- Wipes up the film of water that a squeegee leaves behind a floor cleaning robot.
- Datum: the flat underside of its holder, a plate of 207 × 47 mm with 8 mm corners.
- The squeegee hangs on the same floating carrier. Its blades reach 10 mm below the plate when free, and must fold by 2 mm before the pad bears.
- A twin pad lies end to end with it; the two plates are 5 mm apart.
- Load: the carrier's weight, about 25 N, shared by the two pads and the squeegee; dragged at 0.5 m/s.
- Peeled off by hand, washed and put back.
- 2,000 a year with new robots, besides spares.

The blades settle the thickness: 10 mm of reach less 2 mm of fold leaves 8 mm for the pad and the hook tape that holds it. Thicker, and the squeegee would lose its pressure; thinner, and the pad would hardly touch. The tape takes about 1 mm of that, even with its hooks sunk in the felt, so the pad is 7 mm thick (MOP_PAD). If the felt alone filled the 8 mm, the blades would fold by only 1 mm instead of 2.

Felt soaks up water through its whole depth, and its surface holds hook tape, so the pad peels off without any sewn pocket or clip. It is to be cut from 7 mm sheet with a steel-rule die in one stroke.

The outline is 208 × 48 mm, half a millimetre beyond the plate all round, which leaves 4 mm to the twin pad. The 8 mm corners follow the plate and don't curl up as square ones would. With 25 N over two such pads the pressure is at most 25 / (2 × 208 × 48) = 0.0013 MPa, a light wipe. How much water one pad holds is to be tested.

CAD program (build123d, mm):

```python
"""Mop pad. Its wiping face lies on z = 0; its top, at z = MOP_PAD, goes against the hook tape on the holder's underside."""

from build123d import *

MOP_L = 208
MOP_W = 48
MOP_R = 8
MOP_PAD = 7  # about 1 of hook tape makes up the 8 that the folded blades leave


def rounded(plane, us, vs, radius):
    """A sketch of a rounded rectangle between two values on each of the plane's axes."""
    with BuildSketch(plane) as sketch:
        with Locations(((us[0] + us[1]) / 2, (vs[0] + vs[1]) / 2)):
            RectangleRounded(abs(us[1] - us[0]), abs(vs[1] - vs[0]), radius)
    return sketch.sketch


def both(half):
    return (-half, half)


with BuildPart() as pad:
    extrude(rounded(Plane.XY, both(MOP_L / 2), both(MOP_W / 2), MOP_R), MOP_PAD)

result = pad.part
```
